- Carries a coolant jet from a swivel ball toward a cutter. Datum: ball centre, with the housing's forward direction as axis.
- Ball socket: 6.05 bore, its floor 2 mm behind the centre, 5 deep; soldered.
- The ball tilts 20 degrees every way and turns freely.
- The jet must be able to hit a point 70 mm ahead and 48 mm to the side.
- A clamping nut 8 mm long, with an 8 mm mouth, has to slide over the tube from its free end and stands up to 2.2 mm ahead of the centre.
- A tip with an M6 x 0.75 thread screws 6 mm onto the free end.
- Coolant at 20 bar; bore at least 2.5; pushed by hand to aim.
- 1,000 yearly.

The ball alone cannot aim far enough: the target lies at atan(48 / 70) = 34 degrees and the ball gives 20. One bend of 18 degrees makes up the difference, with a little to spare, and turning the ball swings the jet back nearly straight ahead.

I use 304 tube, 6 mm outside and 3 inside. The 1.5 mm wall leaves metal under the M6 x 0.75 thread and stands being pushed by hand. The thread is cut while the tube is straight, 7.5 mm long for a 6 mm grip.

- The first 12 mm are straight, through the socket and out of the clamping nut.
- The bend has a 20 mm radius, over three diameters, so the tube keeps its round bore and the short nut can still slide over.
- The last 14 mm are straight for the thread and a steady jet.

CAD program (FreeCAD, mm):

```python
"""Nozzle tube.

Origin: the middle of its end on the socket's floor, 2 mm behind the ball centre.
Z runs along the first straight, out of the ball; the bend leans toward -X.
"""

import math

import FreeCAD as App
import Part
from FreeCAD import Vector

TUBE_D = 6
TUBE_BORE = 3
TUBE_ROOT = 12
TUBE_RADIUS = 20
TUBE_BEND = 18
TUBE_OUT = 14


def tube_path():
    def on_bend(degrees):
        a = math.radians(degrees)
        return Vector(
            TUBE_RADIUS * (math.cos(a) - 1), 0, TUBE_ROOT + TUBE_RADIUS * math.sin(a)
        )

    root = Vector(0, 0, TUBE_ROOT)
    bend_end = on_bend(TUBE_BEND)
    a = math.radians(TUBE_BEND)
    tip = bend_end + Vector(-math.sin(a), 0, math.cos(a)) * TUBE_OUT
    return Part.Wire([
        Part.LineSegment(Vector(0, 0, 0), root).toShape(),
        Part.Arc(root, on_bend(TUBE_BEND / 2), bend_end).toShape(),
        Part.LineSegment(bend_end, tip).toShape(),
    ])


def sweep_circle(diameter, path):
    profile = Part.Wire([Part.makeCircle(diameter / 2)])
    return path.makePipeShell([profile], True, False)


path = tube_path()
tube = sweep_circle(TUBE_D, path).cut(sweep_circle(TUBE_BORE, path))

result = tube
Part.show(result)
```
